For the forefingers: a key in each upper side wall of a toy's transmitter, the same part left and right, 200,000 a year in all.

The case splits at a seam 4 mm above the key's axis. Let z = 0 be the wall's outer face at that seam, with z outward. The wall is 2 mm thick, and below the seam it leans inward by 5°. Its window is 10.3 mm along the wall and 9.3 mm high, centred on the axis. Behind it, 14 mm along the wall is free of the seam's lip.

A tactile switch faces outward on the axis, its plunger's end at z −5.5, with 0.25 mm travel at 2.6 N. The key is laid in before the case closes and must then stay captive. Fingers push with up to 20 N.

A finger has to find this key on the side of the case, so it stands 5 mm out, with rounded edges. It is an ABS moulding, 10 × 9 mm, with 0.15 mm of play on each side in the window.

The flange that holds it in is 13 × 11 mm, inside the 14 mm that is free. Its face lies at z −3. A wall 2 mm thick suggests −2, but the wall leans: at the flange's lower edge, 9.5 mm below the seam, its inner face has moved to −2.8. The flange clears it by about 0.2 mm.

The body is hollow, with walls of about 1.4 mm. A 2.6 mm stem runs 9 mm from the crown to the plunger, and a 1.4 mm rib across the hollow braces it. At the stem's end a 20 N push gives about 4 MPa.

The part in build123d (millimetres):

```python
"""Shoulder button."""

import math
from functools import cache
from build123d import *

DRAFT = 1
CASE_WALL = 2
SHOULDER_KEY = (10, 9)
SHOULDER_KEY_OUT = 5
TACT_BACK = 5.5
CUT = Mode.SUBTRACT


def tan(degrees):
    return math.tan(math.radians(degrees))


def corners(x, y):
    return [(-x, y), (x, y), (x, -y), (-x, -y)]


def outline(points, radius=0):
    """A sketch of a polygon, anticlockwise, with its corners rounded."""
    if sum(a[0] * b[1] - a[1] * b[0] for a, b in zip(points, [*points[1:], points[0]])) < 0:
        points = points[::-1]
    with BuildSketch() as sketch:
        Polygon(*points, align=None)
        if radius:
            fillet(sketch.vertices(), radius)
    return sketch.sketch


def oblong(x, y, wide, long, radius=0):
    """A sketch of a rectangle about (x, y)."""
    return outline([(x + u, y + v) for u, v in corners(wide / 2, long / 2)], radius)


def pad(sketch, start, end, draft=DRAFT, mode=Mode.ADD, at=(Location(),)):
    """Extrudes a sketch from z = start to z = end; it narrows on the way by draft."""
    up = 1 if end > start else -1
    faces = [(face if face.normal_at().Z * up > 0 else -face).moved(Pos(0, 0, start)) for face in sketch.faces()]
    solids = [extrude(face, amount=abs(end - start), taper=draft, mode=Mode.PRIVATE) for face in faces]
    add([solid.moved(place) for solid in solids for place in at], mode=mode)


def pegs(points, d, start, end, draft=DRAFT, mode=Mode.ADD):
    """Round bosses, or holes, of diameter d at z = start; they narrow toward z = end by draft."""
    long, up = abs(end - start), 1 if end > start else -1
    planes = [Plane((x, y, start), z_dir=(0, 0, up)) for x, y in points]
    add([Solid.make_cone(d / 2, d / 2 - long * tan(draft), long, p) if draft else Solid.make_cylinder(d / 2, long, p) for p in planes], mode=mode)


O = [(0, 0)]
SHOULDER_FLANGE = -CASE_WALL - 1


@cache
def make_shoulder_button():
    """z points out of the case, from the outside of its wall; y points toward the face."""
    wide, high = SHOULDER_KEY
    with BuildPart() as button:
        pad(oblong(0, 0, wide, high, 1.5), SHOULDER_FLANGE, SHOULDER_KEY_OUT)
        fillet(button.faces().sort_by(Axis.Z)[-1].edges(), 1)
        # flange, hollow and stem
        pad(oblong(0, 0, wide + 3, high + 2, 1), SHOULDER_FLANGE, SHOULDER_FLANGE - 1.2, 0)
        pad(oblong(0, 0, wide - 2.8, high - 2.8, 0.6), SHOULDER_FLANGE - 1.2, SHOULDER_KEY_OUT - 1.5, mode=CUT)
        pad(oblong(0, 0, 1.4, high - 1.5), SHOULDER_KEY_OUT - 1.5, SHOULDER_FLANGE - 1.2, 0.6)
        pegs(O, 2.6, SHOULDER_KEY_OUT - 1.5, -TACT_BACK, 0.6)
    return button.part


result = make_shoulder_button()
```
